- Moving half of the upright hinge that carries the side door of a sandblast cabinet. The door swings 180 degrees.
- Datum: the pin axis, and the hinge's lower end. The hinge is 468 mm long and the pin 4 mm thick.
- Fixed leaf: five knuckles, each 52 mm long and 7.6 mm across, with 52 mm gaps between them. The first starts at the lower end.
- Door, when shut: its rear edge lies 3.8 mm in front of the axis, and its outer face 25 mm to the side. It is hollow plastic with 3 mm skins.
- Door holes: for 4 mm blind rivets in the outer face, 12 mm from the rear edge, at heights 21, 163, 305 and 447 mm.
- Load: the seal pushes the shut door outward with 220 N. Let the hinge hold all of it.
- Dry workshop with sharp dust. 3,000 a year.

The leaf has to hold a plastic door against 220 N without relying on rivets in a 3 mm skin. I therefore wrap it round the door's rear corner. A 22 mm flange lies on the outer face, so the seal presses the door against steel, and the rivets carry the door's weight and keep it in place.

It is 1.5 mm DC01 steel, laser cut, bent and powder coated. At 3,000 a year a press tool would not pay back.

Four knuckles are curled from the same sheet. Each is 51 mm long in a 52 mm gap, which leaves 0.5 mm at either end. Their bore is 4.6 mm, so the 4 mm pin still turns freely after coating.

Each knuckle takes 220 / 4 = 55 N, acting 3.05 mm off the middle of the sheet. That gives 55 × 3.05 / (51 × 1.5² / 6) = 9 MPa, far below the 140 MPa at which soft steel can yield.

The rivet holes are 4.3 mm.

CAD program (CadQuery, mm):

```python
"""Door leaf. y runs up from the hinge's lower end; the pin's axis lies at x = 0, z = HINGE_R."""

from math import cos, radians, sin
import cadquery as cq

HEAVY = 1.5
HALF_W, HALF_D = 430, 280
DOOR_OUT = 457
HINGE_Z = 925
HINGE_L = 468
KNUCKLES = 9
HINGE_PIN = 4
HINGE_ROWS = (946, 1088, 1230, 1372)
HINGE_R = HINGE_PIN / 2 + 0.3
HINGE_AT = cq.Vector(HALF_W + 2, HALF_D + HEAVY + HINGE_R, HINGE_Z)
RIVET_HOLE = 4.2
RIVET_Y = HALF_D - 12
FLANGE = 22


def polar(centre, r, angle):
    """The point at a radius and angle about a bend's centre."""
    return centre[0] + r * cos(radians(angle)), centre[1] + r * sin(radians(angle))


width = DOOR_OUT - HEAVY - HINGE_AT.x
pitch, notch, play = HINGE_L / KNUCKLES, HINGE_R + HEAVY + 0.5, 0.5

# the leaf and its flange, bent down with an inner radius of one thickness
bend = (-width, -2 * HEAVY)
hinge = (
    cq.Workplane("XZ")
    .moveTo(-notch, 0)
    .lineTo(-width, 0)
    .threePointArc(polar(bend, 2 * HEAVY, 135), (-width - 2 * HEAVY, -2 * HEAVY))
    .lineTo(-width - 2 * HEAVY, -FLANGE)
    .lineTo(-width - HEAVY, -FLANGE)
    .lineTo(-width - HEAVY, -2 * HEAVY)
    .threePointArc(polar(bend, HEAVY, 135), (-width, -HEAVY))
    .lineTo(-notch, -HEAVY)
    .close()
    .extrude(-HINGE_L)
    .faces("<Z")
    .edges("|X")
    .fillet(3)
)

# every other knuckle, rolled 280 degrees around the pin, which runs along y
pin = (0, HINGE_R)
for k in range(1, KNUCKLES, 2):
    y0, y1 = k * pitch + play, (k + 1) * pitch - play
    knuckle = (
        cq.Workplane("XZ", origin=(0, y0, 0))
        .moveTo(-notch, -HEAVY)
        .lineTo(0, -HEAVY)
        .threePointArc(polar(pin, HINGE_R + HEAVY, 50), polar(pin, HINGE_R + HEAVY, 190))
        .lineTo(*polar(pin, HINGE_R, 190))
        .threePointArc(polar(pin, HINGE_R, 50), (0, 0))
        .lineTo(-notch, 0)
        .close()
        .extrude(-(y1 - y0))
    )
    hinge = hinge.union(knuckle)

# rivet holes through the flange
rivets = (
    cq.Workplane("YZ", origin=(-width - 2 * HEAVY, 0, RIVET_Y - HALF_D - HEAVY))
    .pushPoints([(z - HINGE_Z, 0) for z in HINGE_ROWS])
    .circle((RIVET_HOLE + 0.1) / 2)
    .extrude(2 * HEAVY, both=True)
)

result = hinge.cut(rivets)
```
